Ten wheels carry a tracked mower on its rubber tracks: 3,000 a year. Datum is the wheel's axis and mid-plane.

- The track's inner face runs 65 mm from the axis. Two rows of guide horns stand on it, 20 mm high, each from 13 to 21 mm off the mid-plane. The wheel has to keep the track in line by them.
- Two sealed bearings, 25 × 47 × 12 mm, carry the wheel, with their outer faces 74 mm apart. A 31.75 mm sleeve lies between their inner rings.
- Above one of the wheels a sprocket 12.7 mm thick turns on the mid-plane. Its tooth tips come within 25 mm of the wheel's axis.

On a stump, one wheel a side may carry the whole machine: 3.5 kN each. Mud, grit and water are constant.

Horns in the middle and load at the sides call for two discs on a common hub. The wheel is turned from a sawn C45 slug, drilled, and powder coated with the bearing seats plugged.

Each disc is 130 mm in diameter and 14 mm wide, from 23 to 37 mm off the mid-plane. That leaves 2 mm beside the horns. The bearings sit inside the discs, so the 3.5 kN passes almost straight from rim to bearing and hardly bends the hub.

The hub is 56 mm in diameter beside the discs, but would strike the sprocket at 28 mm radius. So the middle 32 mm is waisted to 43 mm, which clears the teeth by a little over 3 mm. A 35 mm bore passes the sleeve and leaves a 4 mm wall there.

The seats are 46.98 mm, for a light press, and 12.2 mm deep. A 41 mm relief behind each keeps the seal free. Eight 25 mm holes lighten the discs.

The model, in OpenSCAD:

```openscad
// Road wheel. Its axis is z, and z = 0 is one outer face, so the mid-plane lies at z = 37.

$fn = 180;
eps = 0.01;

BEARING_6005 = [25, 32, 47, 12];  // ISO 15: bore, inner ring, outside, width
PRESS = 0.02;  // interference of a bearing ring
WHEEL_R = 65;
WHEEL_W = 74;
DISC_W = 14;
WHEEL_HUB = 56;
WHEEL_WAIST = 43;  // the waist clears the sprocket's teeth
WAIST_AT = 21;
WHEEL_BORE = 35;
SEAL_RELIEF = 41;
SEAT_SPARE = 0.2;
WHEEL_HOLES = [8, 25, 44];  // number, size and circle

// Revolves a half section of [diameter, z] about z.
module spin(profile) {
    rotate_extrude()
        polygon([for (p = profile) [p[0] / 2, p[1]]]);
}

// Two discs that straddle the track's horns, with a seat for a 6005 bearing in each.
module track_wheel(radius) {
    seat = BEARING_6005[2] - PRESS;
    width = BEARING_6005[3] + SEAT_SPARE;
    half = [
        [WHEEL_BORE, width + 2],
        [SEAL_RELIEF, width + 2],
        [SEAL_RELIEF, width],
        [seat, width],
        [seat, 1],
        [seat + 2, 0],
        [2 * radius - 4, 0],
        [2 * radius, 2],
        [2 * radius, DISC_W - 2],
        [2 * radius - 4, DISC_W],
        [WHEEL_HUB, DISC_W],
        [WHEEL_HUB, WAIST_AT],
        [WHEEL_WAIST, WAIST_AT]
    ];
    spin(concat(
        half,
        [for (i = [len(half) - 1 : -1 : 0]) [half[i][0], WHEEL_W - half[i][1]]]
    ));
}

module wheel_holes() {
    count = WHEEL_HOLES[0];
    for (k = [0 : count - 1])
        rotate([0, 0, (k + 0.5) * 360 / count])
            translate([WHEEL_HOLES[2], 0, -eps])
                cylinder(d = WHEEL_HOLES[1], h = WHEEL_W + 2 * eps);
}

difference() {
    track_wheel(WHEEL_R);
    wheel_holes();
}
```
